This panel closes the front of a robot's sheet-metal cover. Datum: x from the centre plane, y back from the hull's front wall, z from the deck's top, in mm.

- The cover's shell is 475.3 wide inside up to z 100. Above that its sides lean in by 17 degrees to a roof whose underside is at z 175 and whose front edge is at y 116. The sides' front edges stand at y −2.9 up to z 100, and slope from there to the roof's.
- Shell and panel are joined by M6 screws from outside: at y 11, z 76 on each side; 37 and 120 up each sloping edge, 10.5 in from it; and at x ±11 and ±183, 15 behind the roof's edge.
- The hull is 472 wide. Its front wall has M6 nuts at x ±122, z −30, with heads 1.5 proud.
- The deck lies inside the panel and must stay clear of its edges.
- Only handling loads; rain. 120 a year.

All ten joining screws come from outside, so the panel needs flanges behind the shell with fixed nuts. I bend it from 1.2 mm DC01 steel and press self-clinching nuts into 8.7 mm holes.

An upright wall rises to z 100. There a crease turns it back, 33 degrees above level, up to the roof's front edge. Each side has two flanges 25 mm wide, one on the wall and one on the slope, and a 30 mm lip lies under the roof. The side flanges start 14 mm above the deck and so stay clear of it.

Flanges are bent first and the long crease last. For that, the flanges are separate at the crease.

Below the flanges the wall narrows to the hull's 472 mm. Two 7.5 mm holes take the screws into the hull.

CAD program (FreeCAD, mm):

```python
"""Nose panel, in the whole robot's coordinates: the brief's datum lies at y = HULL_FRONT (-414) and z = DECK_TOP (441)."""

import FreeCAD as App
import Part
from FreeCAD import Vector
from math import atan2, cos, degrees, dist, radians, sin, tan

HULL_HALF = 236
HULL_FRONT = -414
HULL_TOP = 433
DECK_T = 4
DECK_GAP = 4
DECK_Z = HULL_TOP + DECK_GAP
DECK_TOP = DECK_Z + DECK_T
COVER_T, COVER_R, FLANGE_W, SCREW_EDGE, SLOPE_EDGE = 1.2, 1.5, 25, 14, 10.5
RIVET_NUT_HEAD = 1.5
COATS = 0.15
COVER_PLAY = RIVET_NUT_HEAD + COATS
COVER_INSIDE, COVER_OUT = HULL_HALF + COVER_PLAY, COVER_PLAY + COVER_T
COVER_HALF = HULL_HALF + COVER_OUT
COVER_FRONT = HULL_FRONT - COVER_OUT
SKIRT_Z = 398
CREASE_Z = 541
ROOF_Z = 617
ROOF_HALF = 216
ROOF_FRONT = -298
LEAN = atan2(COVER_HALF - ROOF_HALF, ROOF_Z - CREASE_Z)
LOW_SCREW_Z = 411
HIGH_SCREW_Z = 517
END_SCREW_X = 122
NOSE_SCREWS = (37, 120)
NOSE_ROOF_XS = (-183, -11, 11, 183)
ROOF_EDGE = 15
M6_WIDE = 7.5
M6_CLINCH = 8.7


def step(point, angle, along, aside=0):
    """The point that lies so far along the direction, and so far to its left."""
    c, s = cos(radians(angle)), sin(radians(angle))
    return (point[0] + along * c - aside * s, point[1] + along * s + aside * c)


def heading(a, b):
    return degrees(atan2(b[1] - a[1], b[0] - a[0]))


def on_lean(side, y, z):
    """A place on the leaning part of the cover's side, and its outward direction."""
    out = Vector(side * cos(LEAN), 0, sin(LEAN))
    return Vector(side * (COVER_HALF - (z - CREASE_Z) * tan(LEAN)), y, z), out


def under_slope(end, roof_end, along, below):
    """y and z of a point on the leaning side, so far up the slope from the crease and so far below its edge."""
    top = (roof_end, (ROOF_Z - CREASE_Z) / cos(LEAN))
    y, up = step((end, 0), heading((end, 0), top), along, below if end > 0 else -below)
    return y, CREASE_Z + up * cos(LEAN)


def end_screws(end, roof_end, on_slope, on_roof):
    """Where the shell is screwed to the nose or the tail: places on its outer face, with their outward directions."""
    inward = -1 if end > 0 else 1
    return ([(Vector(s * COVER_HALF, end + inward * SCREW_EDGE, HIGH_SCREW_Z), Vector(s, 0, 0)) for s in (1, -1)]
            + [on_lean(s, *under_slope(end, roof_end, along, SLOPE_EDGE)) for s in (1, -1) for along in on_slope]
            + [(Vector(x, roof_end + inward * ROOF_EDGE, ROOF_Z), Vector(0, 0, 1)) for x in on_roof])


NOSE_FIXINGS = end_screws(COVER_FRONT, ROOF_FRONT, NOSE_SCREWS, NOSE_ROOF_XS)
FRONT_FIXINGS = [(Vector(s * END_SCREW_X, COVER_FRONT, LOW_SCREW_Z), Vector(0, -1, 0)) for s in (1, -1)]


def shifted(points, amounts):
    """A polygon whose edge k has moved to its left by amounts[k]."""
    lines = [(step(a, heading(a, b), 0, d), heading(a, b)) for a, b, d in zip(points, points[1:] + points[:1], amounts)]
    return [step(p, u, dist(p, q) * sin(radians(v - heading(p, q))) / sin(radians(v - u))) for (p, u), (q, v) in zip(lines[-1:] + lines, lines)]


def polygon_face(points):
    return Part.Face(Part.makePolygon(points + points[:1]))


def folded(panels, inside, t=COVER_T, r=COVER_R):
    """Walls and bends of a sheet piece. A panel is the corners of its outer face; two panels are bent where their edges meet."""
    frames, normals, flats, bends = [], [], [], []
    for panel in panels:
        corners = [Vector(*p) for p in panel]
        origin = corners[0]
        normal = Vector(0, 0, 0)
        for p, q in zip(corners[1:], corners[2:]):
            normal = normal + (p - origin).cross(q - origin)
        normal.normalize()
        # the corners run counter-clockwise, seen from outside
        if normal.dot(origin - inside) < 0:
            normal = normal * -1
            corners.reverse()
        frame = App.Placement(origin, App.Rotation(Vector(0, 0, 1), normal))
        local = [frame.inverse().multVec(p) for p in corners]
        frames.append(frame)
        normals.append(normal)
        flats.append([(p.x, p.y) for p in local])

    def corner(i, k):
        x, y = flats[i][k % len(flats[i])]
        return frames[i].multVec(Vector(x, y, 0))

    def edge(i, k):
        return [corner(i, k), corner(i, k + 1)]

    setbacks = [[0] * len(flat) for flat in flats]
    edges = [(i, k) for i, flat in enumerate(flats) for k in range(len(flat))]
    for m, (i, k) in enumerate(edges):
        a, b = edge(i, k)
        way = (b - a).normalize()
        for j, n in edges[m + 1:]:
            if i == j:
                continue
            ends = edge(j, n)
            low, high = sorted((p - a).dot(way) for p in ends)
            if all((p - a).cross(way).Length < 1e-3 for p in ends) and min(high, (b - a).Length) - max(low, 0) > t:
                angle = normals[i].getAngle(normals[j])
                setbacks[i][k] = setbacks[j][n] = (r + t) * tan(angle / 2)
                bends.append((i, k, j, n, way, degrees(angle)))

    flats = [shifted(flat, back) for flat, back in zip(flats, setbacks)]
    solids = [polygon_face([corner(i, k) for k in range(len(flat))]).extrude(normals[i] * -t) for i, flat in enumerate(flats)]
    for i, k, j, n, way, angle in bends:
        start, down = corner(i, k), normals[i] * -1
        a, b = [start + way * d for d in sorted((p - start).dot(way) for p in edge(i, k) + edge(j, n))[1:3]]
        profile = polygon_face([a, b, b + down * t, a + down * t])
        solids.append(profile.revolve(a + down * (r + t), way, angle))
    return solids[0].fuse(solids[1:]).removeSplitter()


def pierce(shape, places, d, reach=7):
    """Holes through the sheet at those places."""
    return shape.cut([Part.makeCylinder(d / 2, 2 * reach, point - out * reach, out) for point, out in places])


COVER_MIDDLE = Vector(0, 0, SKIRT_Z + 50)


def end_panels(end, roof_end):
    """Wall, slope and flanges of the nose or the tail. The flanges lie against the inside of the shell, above the deck."""
    inward, lip_z = -1 if end > 0 else 1, ROOF_Z - COVER_T
    half = lambda z: COVER_HALF - (z - CREASE_Z) * tan(LEAN) - COVER_T / cos(LEAN)
    slope_y = lambda z: end + (roof_end - end) * (z - CREASE_Z) / (ROOF_Z - CREASE_Z)
    flange_z, relief = DECK_TOP + 14, 5
    wall = [(HULL_HALF, SKIRT_Z), (HULL_HALF, flange_z - relief), (HULL_HALF - relief, flange_z - relief), (HULL_HALF - relief, flange_z), (COVER_INSIDE, flange_z), (COVER_INSIDE, CREASE_Z)]
    panels = [[(x, end, z) for x, z in wall] + [(-x, end, z) for x, z in wall[::-1]],
              [(s * half(z), slope_y(z), z) for s, z in ((1, CREASE_Z), (1, lip_z), (-1, lip_z), (-1, CREASE_Z))],
              [(s * (ROOF_HALF - 12), y, lip_z) for s, y in ((1, slope_y(lip_z)), (1, roof_end + inward * 2 * ROOF_EDGE), (-1, roof_end + inward * 2 * ROOF_EDGE), (-1, slope_y(lip_z)))]]
    length = dist((end, 0), (roof_end, (ROOF_Z - CREASE_Z) / cos(LEAN)))
    run = FLANGE_W * length * cos(LEAN) / (ROOF_Z - CREASE_Z)
    low, high = CREASE_Z + 6, lip_z - 2
    for s in (1, -1):
        panels.append([(s * COVER_INSIDE, y, z) for y, z in ((end, flange_z), (end, CREASE_Z - 6), (end + inward * FLANGE_W, CREASE_Z - 6), (end + inward * FLANGE_W, flange_z))])
        corners = [(slope_y(low), low), (slope_y(high), high), under_slope(end, roof_end, length - 4, FLANGE_W),
                   (slope_y(CREASE_Z + 2) + inward * run, CREASE_Z + 2), (slope_y(low) + inward * 4, CREASE_Z + 2)]
        panels.append([(s * half(z), y, z) for y, z in corners])
    return panels


part = folded(end_panels(COVER_FRONT, ROOF_FRONT), COVER_MIDDLE)
part = pierce(part, NOSE_FIXINGS, M6_CLINCH, 4)
part = pierce(part, FRONT_FIXINGS, M6_WIDE)

result = part.removeSplitter()
Part.show(result)
```
